- Closes the lower end of a robot shin and carries the coupler that holds the foot.
- All sizes from the centre of the post-end plane, z toward the foot.
- Four 10 mm square posts with M5 threaded ends stand at x, y = ±55.
- A tray tab, 5 mm thick and 4 mm long, enters at x = -22 to 6, y = -5 to 0.
- The coupler has a skirt of 114 mm outside and 106 mm bore, 18 mm deep. Ten radial 4.5 mm holes pass through it, 8 mm from its open edge, at 60 degrees and every 36 degrees on.
- Five 10.5 mm spring bores open at the skirt's floor, on a 46 mm radius. Their springs push out with up to 9 N each and need a seat there.
- Loads: 613 N along the shin; 75 N m of bending if the foot sticks.
- Needed: six a year, for dry indoor use.

The coupler needs three things from this plate: a centre, a fixing and a floor for its springs. One ring does all three. It is 105.88 mm outside, 0.12 mm under the skirt's bore, and 18 mm high, so its top meets the skirt's floor. Its 80 mm bore lies at 40 mm radius; the spring bores start at 40.75 mm, so the ring covers them fully.

Five radial M4 threads match every second hole in the skirt. At 75 N m the most loaded screw carries about 75 / (2.5 x 0.053) = 570 N, which is small for M4.

I mill ring and plate from one block of 6061-T6; six a year don't justify tooling. The plate is 120 mm square and 8 mm thick, with 5.5 mm holes for the posts' screws and a slot 0.3 mm clear on each face of the tab. Ten 4.5 mm holes stand on a 70 mm circle. They repeat the M4 threads in the back of the robot's other kind of coupler; the one on this plate leaves them empty.

The model, in FreeCAD:

```python
"""Ankle plate."""

import math

import FreeCAD as App
import Part
from FreeCAD import Vector

CLEAR = {3: 3.4, 4: 4.5, 5: 5.5}
LEAD_IN = 0.5
JAWS = 5
JAW_ANGLE = 25
JAW_PLAY = 0.04
RING_PCD = 70
RING_HOLES = 10
SKIRT_BORE = 106
SKIRT_H = 18
SKIRT_SCREW_Z = 8
PIN_R = 46
PIN_D = 8
PIN_ANGLE = 360 / JAWS - JAW_ANGLE - math.degrees(math.asin((PIN_D / 2 + JAW_PLAY) / PIN_R))
PILOT_PLAY = 0.12
SPIGOT_D, SPIGOT_BORE = SKIRT_BORE - PILOT_PLAY, 80
SHIN_W, SHIN_PLATE_T, SHIN_CORNER = 120, 8, 3
POST_W = 10
POST_AT = (SHIN_W - POST_W) / 2
TRAY_T = 5
TAB_W = 28
TAB_Y = 8
TAB_PLAY = 0.3


def polar(r, angle):
    return r * math.cos(math.radians(angle)), r * math.sin(math.radians(angle))


def corners(x, y):
    return [(sx * x, sy * y) for sx in (1, -1) for sy in (1, -1)]


def section(*points):
    """Half an outline about z, as (radius, height)."""
    outline = [Vector(r, 0, z) for r, z in points]
    return Part.Face(Part.makePolygon(outline + outline[:1]))


RING_TAPS = [polar(RING_PCD / 2, k * 360 / RING_HOLES) for k in range(RING_HOLES)]
SKIRT_ANGLES = [PIN_ANGLE + (k + 0.5) * 360 / RING_HOLES for k in range(RING_HOLES)]


def skirt_holes(z, d, radius, depth, count=RING_HOLES):
    return [
        Part.makeCylinder(radius, depth, Vector(*polar(d / 2, a), z), Vector(*polar(-1, a), 0))
        for a in SKIRT_ANGLES[:: RING_HOLES // count]
    ]


POST_POINTS = corners(POST_AT, POST_AT)
SPIGOT_TAP = (SPIGOT_D - SPIGOT_BORE) / 2 + 1


def slot(x, y, separation, width, height):
    """A round-ended slot along x, centred at (x, y), from z = 0 up."""
    left, right, r = x - separation / 2, x + separation / 2, width / 2
    a, b = Vector(left, y - r, 0), Vector(right, y - r, 0)
    c, d = Vector(right, y + r, 0), Vector(left, y + r, 0)
    outline = Part.Wire([
        Part.LineSegment(a, b).toShape(),
        Part.Arc(b, Vector(right + r, y, 0), c).toShape(),
        Part.LineSegment(c, d).toShape(),
        Part.Arc(d, Vector(left - r, y, 0), a).toShape(),
    ])
    return Part.Face(outline).extrude(Vector(0, 0, height))


def shin_plate(tray_side):
    """An end plate, with the holes of the posts and the slot of the tray."""
    plate = Part.makeBox(SHIN_W, SHIN_W, SHIN_PLATE_T, Vector(-SHIN_W / 2, -SHIN_W / 2, 0))
    upright = [e for e in plate.Edges if e.BoundBox.ZLength > SHIN_PLATE_T / 2]
    plate = plate.makeFillet(SHIN_CORNER, upright)
    cuts = [Part.makeCylinder(CLEAR[5] / 2, SHIN_PLATE_T, Vector(x, y, 0)) for x, y in POST_POINTS]
    cuts.append(slot(tray_side * TAB_Y, -TRAY_T / 2, TAB_W, TRAY_T + 2 * TAB_PLAY, SHIN_PLATE_T))
    return plate.cut(cuts)


def spigot(base):
    """The ring that goes into a coupler cup's skirt and closes its pin bores."""
    r, b, top = SPIGOT_D / 2, SPIGOT_BORE / 2, base + SKIRT_H
    half = section((b, base), (r, base), (r, top - LEAD_IN), (r - LEAD_IN, top), (b, top))
    ring = half.revolve(Vector(0, 0, 0), Vector(0, 0, 1), 360)
    return ring.cut(skirt_holes(base + SKIRT_SCREW_Z, SPIGOT_D, 2, SPIGOT_TAP, JAWS))


def make_ankle_plate():
    plate = shin_plate(-1)
    # the robot's other kind of coupler has M4 threads here; this one leaves them empty
    plate = plate.cut([Part.makeCylinder(CLEAR[4] / 2, SHIN_PLATE_T, Vector(x, y, 0)) for x, y in RING_TAPS])
    return plate.fuse(spigot(SHIN_PLATE_T)).removeSplitter()


result = make_ankle_plate()
Part.show(result)
```
